A swing arm on a robot base turns by about 6 degrees each way on a fixed 16 mm pin, and this piece joins the arm to the pin's two flanged bronze bushes (16 × 18 mm, 11 mm long under a 1 mm flange). Taking the outer face of the aluminium wheel arm as zero, that arm is 32 mm wide with a 24 mm bore, chamfered 0.5 mm at each end, a 4 mm steel ear with a 24 mm hole lies against its inner face, a second ear with a 26 mm hole stands at 84 to 88 mm outward, and the fixed end faces lie at 38.2 mm inward and 91.2 mm outward, between which the arm needs 0.4 mm of play in all. Wheel and caster hang outboard, so the outer bush takes about 250 N; the yearly need is 600, for indoor use.

The fixed faces are 129.4 mm apart. Less two bush flanges and the play, that leaves a tube 127 mm long, turned from 6061-T6. Bushes at its very ends stand about 116 mm apart, which keeps the outboard load from tilting the arm.

The outside has three steps. A 23.8 mm lead passes the inner ear, a 24.05 mm seat is pressed into the arm's 24 mm bore, and a shoulder to 25.9 mm stops against the arm's outer face. The shoulder's own chamfer is only 0.1 mm, because the bore's 0.5 mm chamfer already narrows the stop: with 0.3 mm the two would leave a ring only 0.15 mm wide, which usual tolerances can use up. With 0.1 mm the ring is 0.35 mm wide, and 0.15 mm is still left if the bore's chamfer comes out 0.2 mm too large. The long body slides in the outer ear, so errors in the bent width do no harm. Errors in height do, as the hole has only 0.1 mm of play, so the two ears' holes must be bored in line after bending.

The bore is 17 mm, clear of the pin, and opens to 18 mm for 12 mm at each end for the bushes. The weakest place is beside the shoulder: 250 N × 84.5 mm on 1,025 mm³ gives 21 MPa, little for this alloy even with shocks.

CAD program (CadQuery, mm):

```python
"""Swing tube."""

import cadquery as cq

SIDES = (1, -1)  # the way into the bore from the inner and from the outer end
SHEET = 1.5
SPINE_Y = 77
BAY_Y = SPINE_Y - SHEET
PILLAR_Y = SPINE_Y + 2 * BAY_Y
BUSH_D = 18
BUSH_L = 11
SADDLE_W = 32
SADDLE_Y = 118
ROCKER_T = 4
ROCKER_IN, ROCKER_OUT = SADDLE_Y - SADDLE_W / 2 - ROCKER_T, PILLAR_Y - 6
SWING_D, SWING_SEAT, SWING_BORE, SWING_PLAY, SWING_Y = 26, 24, 17, 0.1, SADDLE_Y + SADDLE_W / 2
SWING_ENDS = (ROCKER_IN - 1 - SWING_Y, ROCKER_OUT + 2 - SWING_Y)


def swing_outside():
    """From the inner end: a lead that lies in the inner steel ear (the rocker's), the press seat, the shoulder that stops on the wheel arm (the saddle), with a small chamfer that keeps the stop wide, and the body."""
    r, body, (start, end) = SWING_SEAT / 2, (SWING_D - SWING_PLAY) / 2, SWING_ENDS
    return [(r - 0.6, start), (r - 0.1, start + 0.5), (r - 0.1, -SADDLE_W), (r + 0.025, 1 - SADDLE_W), (r + 0.025, 0), (body - 0.1, 0), (body, 0.1), (body, end)]


def swing_bore(k):
    """The seat of the inner or the outer bush."""
    end, way, r = SWING_ENDS[k], SIDES[k], BUSH_D / 2
    return [(r + 0.5, end), (r, end + way * 0.5), (r, end + way * (BUSH_L + 1)), (SWING_BORE / 2, end + way * (BUSH_L + 1))]


result = (
    cq.Workplane("XZ")
    .polyline([*swing_outside(), *swing_bore(1), *reversed(swing_bore(0))])
    .close()
    .revolve(360, (0, 0, 0), (0, 1, 0))
)
```
